The magnet body of a spring-applied 24 V brake, 20,000 a year, holds a coil that pulls back a steel armature. From its seat on a bracket, the pole face lies 23 mm away and the housing leaves 53.5 mm across. The bracket has an 18 mm centring bore and three M3 threads at radius 23.25, at 0°, 120° and 240°. An 11.5 mm shaft passes through. The potted bobbin measures 25.2 by 39.8 mm and is 18.2 long. Six springs, 4 mm wide and 20.7 long when free, with a rate of 4.1 N/mm, stand on the same radius, every 60° from 30°, and must press with about 23 N across a gap of 0.2 mm. Three M3 screws from the pole side, at 60°, 180° and 300°, need 6.2 mm of thread. A socket of 6 x 3.6 mm, 6 high, faces the bracket at 60°. It runs up to 120 °C.

The cup is a magnetic circuit first, so it is soft iron powder, pressed and sintered. The press forms the ring-shaped slot that would otherwise be turned from solid.

The slot runs from 25 to 40 mm and leaves an inner pole of π(12.5² − 6.2²) = 370 mm². The 4.5 mm back offers 2π × 12.5 × 4.5 = 353 mm² to the same flux, so neither chokes the other by much. The outer pole is 6.5 mm wide and also holds the springs and screws.

A pocket 15 mm deep and the gap of 0.2 mm shorten each spring by 5.5 mm, which gives 4.1 × 5.5 = 22.6 N. Pockets of 4.2 mm leave 1.15 mm of wall on either side.

A bay, 9 mm wide and 11 deep from the seat side, takes the socket. A 3.2 mm hole in its floor brings in the coil's leads. The pilot is turned to centre the cup, and the poles are ground because they set the air gap.

CAD program (CadQuery, mm):

```python
"""Field cup."""

import math
import cadquery as cq

TAP_DRILL = {2: 1.6, 2.5: 2.05, 3: 2.5, 10: 9.25}
M3_CLEAR = 3.4
CUP_D = 53
CUP_LENGTH = 23
CUP_BORE = 12.4
CUP_BACK = 4.5
CUP_PILOT_D, CUP_PILOT_H, CUP_SLOT = 18, 2, (12.5, 20)
BRAKE_CIRCLE_R = 23.25  # screws and springs; the spacers are sleeves on the three screws that enter the pole side
CUP_SCREW_ANGLES, SPACER_ANGLES, SPRING_ANGLES = (0, 120, 240), (60, 180, 300), range(30, 360, 60)
BAY_ANGLE, BAY_FLOOR, BAY_W, BAY_LENGTH, BAY_CORNER_R = 60, 22, 9, 11, 1.5  # in the cup's rim, for the coil's socket
LEAD_HOLE_AT, LEAD_HOLE_D = 7.5, 3.2  # under that socket
CUP_TAPPED = 7.5
SPRING_POCKET_D, SPRING_POCKET = 4.2, 15


def polar(r, angle):
    return r * math.cos(math.radians(angle)), r * math.sin(math.radians(angle))


def slope(angle):
    return math.tan(math.radians(angle))


def on_brake_circle(angles):
    return [polar(BRAKE_CIRCLE_R, a) for a in angles]


def rearward(z):
    return cq.Workplane("XY", origin=(0, 0, z))


def revolved(points):
    """An outline through (radius, z), revolved about the z axis."""
    return cq.Workplane("XZ").polyline(points).close().revolve(360, (0, 0), (0, 1))


def blind_hole(d, depth, drill):
    """A tapped hole down from z = 0. It runs on at the size of its drill."""
    r, deep = drill / 2, depth + 1
    return revolved([(0, 0), (d / 2, 0), (d / 2, -depth), (r, -depth), (r, -deep), (0, -deep - r * slope(20))])


def field_cup_compact():
    """The cup without its holes and bay."""
    pilot, chamfer = CUP_PILOT_D / 2 - 0.02, 0.3
    return revolved([
        (CUP_BORE / 2, -CUP_PILOT_H),
        (pilot - chamfer, -CUP_PILOT_H),
        (pilot, -CUP_PILOT_H + chamfer),
        (pilot, 0),
        (CUP_D / 2, 0),
        (CUP_D / 2, CUP_LENGTH),
        (CUP_SLOT[1], CUP_LENGTH),
        (CUP_SLOT[1], CUP_BACK),
        (CUP_SLOT[0], CUP_BACK),
        (CUP_SLOT[0], CUP_LENGTH),
        (CUP_BORE / 2, CUP_LENGTH),
    ])


bay = cq.Workplane(cq.Plane(origin=(*polar(BAY_FLOOR, BAY_ANGLE), 0), xDir=(0, 0, 1), normal=(*polar(1, BAY_ANGLE), 0)))
bay_outline = cq.Sketch().rect(2 * BAY_LENGTH, BAY_W).vertices().fillet(BAY_CORNER_R)

cup = (
    field_cup_compact()
    .copyWorkplane(rearward(CUP_LENGTH))
    .pushPoints(on_brake_circle(CUP_SCREW_ANGLES))
    .hole(M3_CLEAR)
    .copyWorkplane(bay)
    .placeSketch(bay_outline)
    .extrude(CUP_D / 2 - BAY_FLOOR, combine="cut")
    .copyWorkplane(bay)
    .pushPoints([(LEAD_HOLE_AT, 0)])
    .hole(LEAD_HOLE_D, BAY_FLOOR - CUP_SLOT[1] + 1)
    .copyWorkplane(rearward(CUP_LENGTH))
    .pushPoints(on_brake_circle(SPRING_ANGLES))
    .hole(SPRING_POCKET_D, SPRING_POCKET)
)
tapped = blind_hole(3, CUP_TAPPED, TAP_DRILL[3])
for x, y in on_brake_circle(SPACER_ANGLES):
    cup = cup.cut(tapped.translate((x, y, CUP_LENGTH)))

result = cup
```
